- Task: press a floor scrubber's rear squeegee blade evenly against its curved wall, and come off whenever the rubber is changed.
- Blade: 3 mm rubber, rear face at radius 269 from the swing axis, 83° to each side of dead aft, height 0 to 35 from the floor.
- In work the blade's foot bends backward, towards this piece, as its edge is pressed down 3 mm.
- Fixing points: seven M4 threads in a 4 mm wall ahead of the blade, at height 26, every 26° from −78° to 78°. The screws are 8 mm long and must not pass the wall.
- Guide wheels behind leave room to radius 276.
- Top plate's underside at height 36.
- Dirty water, bare hands. One per machine, 400 a year.

Seven screws alone would dimple the rubber and let it gape over the 122 mm between them, so a continuous strip spreads their force.

With slack rubber the screw leaves room for a strip of 8 − 4 − 3 = 1 mm, its tip flush with the wall. But tightening squeezes the rubber, and with a 1 mm strip the screws' tips would pass the wall by as much: 0.3 mm for a tenth of the rubber. So the band is 2 mm thick. The tips then end 8 − 2 − 2.7 = 3.3 mm into the 4 mm wall. The band is 16 mm high, from height 18 to 34, centred on the screws, so it presses above and below them alike. The lower edge leaves 18 mm of rubber free to bend, and the upper one stays 2 mm under the plate.

I cut it from 304 by laser, about 780 mm long, and roll it to an inner radius of 269 mm, so it lies on the blade before the screws are tightened. At an outer radius of 271 mm it clears the guide wheels by 5 mm.

The blade folds back over the lower edge, and people handle the strip with wet hands, so every outside edge is broken by 0.25 mm. Holes of 4.5 mm give the M4 screws some play round the arc.

CAD program (CadQuery, mm):

```python
"""Rear band."""

import cadquery as cq

CLEAR = {3: 3.4, 4: 4.5, 5: 5.5, 6: 6.6, 8: 9, 10: 11}
SQUEEGEE_ARC = 166
SQUEEGEE_SHEET = 4
CHANNEL = (246, 262)
BLADE_THICK = 3
CLAMP_Z = (18, 34)
CLAMP_THICK = 2  # keeps the screws' tips inside the wall when the rubber is squeezed
EDGE_BREAK = 0.25  # the band is handled whenever the blade is rinsed or changed
BLADE_SCREWS, BLADE_SCREW_Z = range(-78, 79, 26), 26

REAR_RIB = CHANNEL[1]
REAR_BLADE = REAR_RIB + SQUEEGEE_SHEET
REAR_BAND = REAR_BLADE + BLADE_THICK
inner = REAR_BAND
thick = CLAMP_THICK
heights = CLAMP_Z
hole = CLEAR[4]

part = (
    cq.Workplane("XZ")
    .moveTo(inner, heights[0])
    .rect(thick, heights[1] - heights[0], centered=False)
    .revolve(SQUEEGEE_ARC, (0, 0, 0), (0, 1, 0))
    .rotate((0, 0, 0), (0, 0, 1), 90 - SQUEEGEE_ARC / 2)
    .edges()
    .chamfer(EDGE_BREAK)
)

screw = cq.Workplane("XZ", origin=(0, inner, BLADE_SCREW_Z)).circle(hole / 2).extrude(6, both=True)
for angle in BLADE_SCREWS:
    part = part.cut(screw.rotate((0, 0, 0), (0, 0, 1), angle))

result = part
```
